Each half wing of a 1.8 kg drone ends in a plate that gathers everything crossing the joint to the fuselage. It leans 3 degrees with the wing. Positions are aft of the leading edge and above or below the wing's own chord plane.

- Wing section: 258 mm chord, 28.6 mm thick, profile supplied. The plate's edge lies flush with the skins' outer faces.
- Joiner sleeve, 11 mm: 106 aft, 7.4 above.
- Guide pin, 4 mm: 17 aft, 3.9 above. Locating pin, 3 mm: 175 aft, 1.4 above.
- Connector, 8 × 22 mm: 138 aft, 3.9 above.
- Two lugs, 2 × 13 mm: 34 and 84 aft, 1.7 below. Their 20 mm wide heads lie behind the plate. A tip strike pulls the front one with 27 N.
- Spar caps, 6 × 0.8 mm, swept 23.7 degrees, end under both skins 65 aft.
- 400 a year.

Pins and lugs bear on the edges of small holes here, so I take 2 mm phenolic laminate, which is harder than plywood of the same thickness. One laser cut places the pins, sleeve, lugs and connector relative to each other, to about 0.1 mm either way within their play. That is too loose for the connector's contacts, 1.2 mm pins in 1.24 mm sockets, so its two halves are bonded on a jig that locates from the joiner and the pins. The holes have 0.2 mm of play for glue and for the 3 degree lean.

The front lug passes through a slot 13.2 mm long. Its wider head is held behind the plate at both ends of the slot, and glue helps to spread the 27 N.

The spar caps enter open notches 8.2 mm long, wide enough for a strip that arrives at an angle. The plate ends 204 mm behind the leading edge, 29 mm past the last pin. A 16 mm hole and a 16 × 10 mm slot take out material between the fittings.

CAD program (CadQuery, mm):

```python
"""Root rib, drawn with x up from the chord plane and y ahead; the leading edge is at y = 400.

The functions call these two directions y and z, and their x runs out along the wing.
"""

from math import cos, radians, tan
import cadquery as cq

PLY = 2  # thickness of the fuselage's plywood
LAMINATE = 2
PLAY = 0.2  # of each fitting in its hole
SEAM = 0.08  # half the glue line between two mouldings
SKIN = 0.45
THROUGH = 60
UPPER = 1
LOWER = -1
WING_PLATE_Y = 3
DIHEDRAL = 3
ROOT = 32.5
STUB = 46
PANEL_END = 424
ROOT_FRONT, ROOT_REAR, FRONT_SWEEP, REAR_SWEEP = 400, 136, 25.5, 18.5
SPAR_SWEEP = 23.7
SPAR_FROM = 30.7
SPAR_TO = 420
CAP = 0.8
CAP_NOTCH = 8.2
JOINER_Y = 9
JOINER_Z = 294
SLEEVE_D = 11
CROSSING = 125
WING_SCREW_Z = (316, 366)
LUG_WIDTH = 13
PEG_D = 3
PEG_Y = 3
PEG_Z = 225
GUIDE_D = 4
GUIDE_Y = 5.5
GUIDE_Z = 383
PLUG = (8, 22, 8)
PLUG_Y = 5.5
PLUG_Z = 262
RIB_END = 196


def front_edge(x):
    return ROOT_FRONT - (max(x, STUB) - STUB) * tan(radians(FRONT_SWEEP))


def rear_edge(x):
    return ROOT_REAR - (x - STUB) * tan(radians(REAR_SWEEP))


def spar_line(x):
    return JOINER_Z - (x - CROSSING) * tan(radians(SPAR_SWEEP))


ROOT_SECTION = (27.5, 5.5, 1)
PANEL = [(x, front_edge(x), rear_edge(x), *section) for x, section in ((ROOT - 4, ROOT_SECTION), (STUB, ROOT_SECTION), (PANEL_END, (19.5, 2.4, 3)))]
STEPS = [(k / 20) ** 1.2 for k in range(21)]


def aerofoil(u, chord, thick, camber, reflex, face):
    """A reflexed section at u squared of its chord: z from the leading edge, and y."""
    s = u * u
    half = 5 * thick * (0.2969 * u - 0.126 * s - 0.3516 * s ** 2 + 0.2843 * s ** 3 - 0.1036 * s ** 4)  # NACA four-digit thickness
    return -chord * s, face * (half + SEAM) + 6.75 * s * (1 - s) * (camber * (1 - s) - reflex * s)


def wing_curve(row, face, out):
    """Points in y and z along one face of a wing section, out from the core."""
    _, front, rear, *section = row
    points = []
    for u in STEPS:
        z, y = aerofoil(u, front - SKIN - rear, *section, face)
        (z0, y0), (z1, y1) = (aerofoil(u + d, 10, 1, 0, 0, UPPER) for d in (-0.001, 0.001))
        points.append(cq.Vector(y, front - SKIN + z, 0) + cq.Vector(face * (z0 - z1), max(y1 - y0, 0), 0).normalized() * out)
    return points


def panel_row(x):
    inner, outer = PANEL[1:] if x > STUB else PANEL[:2]
    return [a + (b - a) * (x - inner[0]) / (outer[0] - inner[0]) for a, b in zip(inner, outer)]


def on_core(x, z, face):
    """The point of the core's face over x, z."""
    _, front, rear, *section = panel_row(x)
    chord = front - SKIN - rear
    return cq.Vector(x, aerofoil(((front - SKIN - z) / chord) ** 0.5, chord, *section, face)[1], z)


def cap_ends(face):
    return [on_core(x, spar_line(x), face) - cq.Vector(0, face * (CAP / 2 + 0.3), 0) for x in (SPAR_FROM, SPAR_TO)]


def leaning(y, x):
    """A height in the fuselage, as a height in the wing at x."""
    return y / cos(radians(DIHEDRAL)) - x * tan(radians(DIHEDRAL))


def root_profile(row, out, end):
    """A plate with the outline of a wing section in y and z, cut off at z = end."""
    upper, lower = wing_curve(row, UPPER, out), wing_curve(row, LOWER, out)
    return (
        cq.Workplane("XY")
        .spline(upper, parameters=STEPS)
        .lineTo(lower[-1].x, lower[-1].y)
        .spline(lower[::-1], parameters=[1 - u for u in reversed(STEPS)])
        .close()
        .extrude(LAMINATE)
        .cut(
            cq.Workplane("XY")
            .box(THROUGH, ROOT_FRONT, LAMINATE, centered=(True, True, False))
            .translate((0, end - ROOT_FRONT / 2, 0))
        )
    )


def cap_notches(x):
    """Where both spar caps lie in a rib whose middle is at x."""
    places = []
    for face in (UPPER, LOWER):
        a, b = cap_ends(face)
        at = a + (b - a) * ((x - a.x) / (b.x - a.x))
        places.append((at.y + face * (2 - SEAM), at.z))
    return places


middle = ROOT - LAMINATE / 2
rib = root_profile(PANEL[0], SKIN, RIB_END)

# Where joiner, pins, plug and lugs pass
for y, z, d in ((JOINER_Y, JOINER_Z, SLEEVE_D), (PEG_Y, PEG_Z, PEG_D), (GUIDE_Y, GUIDE_Z, GUIDE_D)):
    rib = rib.pushPoints([(leaning(y, middle), z)]).circle((d + PLAY) / 2).cutBlind(LAMINATE)

rib = (
    rib.pushPoints([(leaning(PLUG_Y, middle), PLUG_Z)])
    .rect(PLUG[0] + PLAY, PLUG[1] + PLAY)
    .cutBlind(LAMINATE)
    .pushPoints([(leaning(WING_PLATE_Y - PLY - LAMINATE / 2, middle), z) for z in WING_SCREW_Z])
    .rect(LAMINATE + PLAY, LUG_WIDTH + PLAY)
    .cutBlind(LAMINATE)
    .pushPoints(cap_notches(middle))
    .rect(CAP + 4, CAP_NOTCH)
    .cutBlind(LAMINATE)
    .pushPoints([(4.5, WING_SCREW_Z[1] - 18)])
    .circle(8)
    .cutBlind(LAMINATE)
    .pushPoints([(2, PEG_Z + 14)])
    .slot2D(16, 10, 90)
    .cutBlind(LAMINATE)
)

result = rib
```
